Inside a robot's joint drive, a ring of magnets has to turn a hollow steel sun shaft, and this part joins the two. Along the axis, with z = 0 at the front end of the shaft's hexagon, the hexagon is 13.04 mm across flats and 4 mm long, with a ball bearing against each end. The magnet ring has a 49 mm bore and lies from z = -5.5 to 6.5; it will be glued. A fixed gear case, 45 mm across, reaches inside the ring up to z = 0, a fixed bearing seat 26 mm across begins at z = 4, and a fixed wall lies at z = 10.5, with a step 29 mm across round the seat that reaches z = 9.5. The peak torque is 2.4 N m at up to 2,600 rpm, and 1,000 are needed a year.

The hub must run true and fit between fixed parts, so it is a thin drum with a web, turned from 7075. Drum and bore are made in one chucking; the bore then guides the broach for the hexagon, which needs no key. At 13 mm across flats it is 0.04 mm under the shaft's, so the press also holds the hub in its place along the shaft.

The drum is 48.95 mm across, which leaves 0.05 mm on diameter for the glue. Peak torque puts 2.4 / 0.0245 = 98 N on a bond of about 1,850 mm², only 0.05 MPa. A lip 52 mm across at the rear stops the magnet ring at z = 6.5.

Inside, the drum is 46 mm, which clears the gear case by 0.5 mm all round and leaves a wall of about 1.5 mm. The web is 3 mm thick in the 4 mm between the fixed parts, so it has 0.5 mm on each side. Six 11 mm holes take weight out of it.

CAD program (build123d, mm):

```python
"""Medium rotor hub. A thin drum for the magnet ring, with a web that is pressed on the sun shaft's hexagon.
Here z counts from the drive's output face, so the front end of the hexagon lies at z = 33.5."""

import math
from dataclasses import dataclass
from build123d import *

BOND = 0.05
LEAD_IN = 0.4
UP = (Align.CENTER, Align.CENTER, Align.MIN)


@dataclass(frozen=True)
class Output:
    """An output flange on its crossed roller bearing."""
    bearing: tuple  # bore, outside, width
    head_d: float
    head: float
    pilot: float
    screw: int
    circle: float
    seat: float  # a link's thickness under its screw heads
    screw_length: int
    dowel: float  # the planet pins run on through the flange into the link
    dowel_circle: float
    carrier_screw: tuple
    bore: float


@dataclass(frozen=True)
class Drive:
    size: str
    d: float
    out: Output
    nose: float  # pilot of the housing
    face: float  # mounting face, behind the output face
    mount: tuple  # screw, count, circle, length
    gear_d: float
    gear_end: float
    motor: tuple  # outside, stack, air gap diameter, rotor bore, end winding
    rotor_bearing: tuple
    board_d: float
    lead_r: float  # phase leads
    port: tuple  # notch for the sockets: from x, half width
    cap_screw: tuple  # size, count, length
    pin: tuple  # radial spring pins that take the ring gear's torque and thrust: diameter, length, count
    stages: tuple  # from the output back: ratio, planets, face width
    rating: tuple  # rated and peak N m, degrees a second
    amps: tuple  # in a phase, r.m.s., at rated and peak torque
    keys: tuple = ()  # angles of the holes in the barrel by which a cradle's dowel locates it

    ratio = property(lambda k: round(math.prod(stage[0] for stage in k.stages)))
    bearing_end = property(lambda k: k.out.head + k.out.bearing[2])
    stack_z = property(lambda k: k.gear_end + 0.5 + k.motor[4])
    shield_z = property(lambda k: k.stack_z + k.motor[1] + k.motor[4] + 0.5)
    housing_end = property(lambda k: k.shield_z + SHIELD_WEB)
    sun_end = property(lambda k: k.shield_z - SUN_SHORT)  # the steel of shaft and bearing ends here, clear of the magnets
    board_z = property(lambda k: k.sun_end + MAGNET_TOP + SENSE_GAP + SENSOR)
    track_d = property(lambda k: 18 if k.out is OUT_SMALL else 20)  # the rotor's encoder ring
    cap_z = property(lambda k: k.board_z + BOARD + 2)
    length = property(lambda k: k.shield_z + 15)
    collar_z = property(lambda k: k.sun_end - k.rotor_bearing[2] - COLLAR)
    hexagon = property(lambda k: k.rotor_bearing[0] + 1)
    pin_z = property(lambda k: (k.bearing_end + k.gear_end) / 2)
    hub_holes = property(lambda k: (k.motor[3] // 4 - 1, ring(k.motor[3] / 2 + 6, 6)))
    pin_seats = property(lambda k: [Plane((x, y, k.pin_z), (0, 0, 1), (-x, -y, 0)) for x, y in ring(k.d, k.pin[2], 180)])
    key_seats = property(lambda k: [Plane((*polar(k.d / 2, a), KEY_Z), (0, 0, 1), (*polar(-1, a), 0)) for a in k.keys])
    mount_spots = property(lambda k: ring(k.mount[2], k.mount[1]))
    cap_spots = property(lambda k: ring((k.d + k.motor[0]) / 2, k.cap_screw[1]))
    sockets = property(lambda k: [(k.board_d / 2 - (3 if k.board_d < 60 else 4), s * (k.port[1] - 1) / 2, 0) for s in (1, -1)])  # mouth and facing
    lead_spots = property(lambda k: [polar(k.lead_r, 180 + a) for a in (-14, 0, 14)])


BOARD = 1.6
SHIELD_WEB = 1.5
COLLAR = 4
SUN_SHORT = 1.5
MAGNET_TOP, SENSE_GAP, SENSOR = 3.8, 0.8, 0.9  # sun shaft's end to the magnets' faces, on to the chips, on to the board
KEY_Z = 22
OUT_SMALL = Output((25, 41, 8), 33, 6.5, 23, 3, 28.5, 3.5, 8, 3, 15, (3, 16), 7)
OUT_LARGE = Output((40, 65, 10), 51, 3, 20, 5, 30, 4, 12, 5, 30, (4, 14), 16)
MEDIUM = Drive("Medium", 88, OUT_LARGE, 70, 6, (4, 6, 80, 12), 68, 24, (78, 10, 59, 49, 4.5), (12, 21, 5), 78, 33.5, (20, 15.5), (3, 6, 16), (4, 14, 6),
               ((5, 4, 7.5), (5, 4, 2.5)), (22, 60, 625), (5, 13), (-90, 90))


def polar(r, degrees):
    return (r * math.cos(math.radians(degrees)), r * math.sin(math.radians(degrees)))


def ring(d, count, start=None):
    """Spots on a bolt circle, half a step off the x axis unless start says otherwise."""
    return [polar(d / 2, (180 / count if start is None else start) + 360 * i / count) for i in range(count)]


def plan(z):
    """Sketch plane (x, y) at height z; it extrudes toward +z."""
    return Plane.XY.offset(z)


def turned(*corners, on=Plane.XY, mode=Mode.ADD):
    """Revolves corners (r, z) about the plane's normal; a corner (r, z, c) is chamfered."""
    points, path = [Vector(c[0], 0, c[1]) for c in corners], []
    for i, (corner, p) in enumerate(zip(corners, points)):
        path += [p + (q - p).normalized() * corner[2] for q in (points[i - 1], points[(i + 1) % len(points)])] if len(corner) == 3 else [p]
    revolve(Face(Wire.make_polygon(path)).moved(on.location), Axis(on.origin, on.z_dir), mode=mode)


def posts(plane, d, height, spots=((0, 0),), mode=Mode.ADD):
    """Round bosses on a plane; a negative height runs against its normal."""
    with Locations(plane.offset(min(height, 0))), Locations(*spots):
        Cylinder(d / 2, abs(height), align=UP, mode=mode)


def holes(plane, d, depth, spots=((0, 0),)):
    posts(plane, d, depth, spots, Mode.SUBTRACT)


k = MEDIUM

drum, bore = (k.motor[3] - BOND) / 2, k.hexagon / 2
inside, start, end = k.motor[3] / 2 - 1.5, k.stack_z - 1, k.stack_z + k.motor[1] + 1
web = (k.collar_z + 0.5, k.collar_z + COLLAR - 0.5)
with BuildPart() as hub:
    turned((inside, start), (drum, start, LEAD_IN), (drum, end), (inside + 3, end), (inside + 3, end + 1.5), (inside, end + 1.5),
           (inside, web[1]), (0, web[1]), (0, web[0]), (inside, web[0]))
    with BuildSketch(plan(k.collar_z)):
        RegularPolygon(bore, 6, major_radius=False)
    extrude(amount=COLLAR, mode=Mode.SUBTRACT)
    if k.out is OUT_LARGE:
        holes(plan(k.collar_z), k.hub_holes[0], COLLAR, k.hub_holes[1])

result = hub.part
```
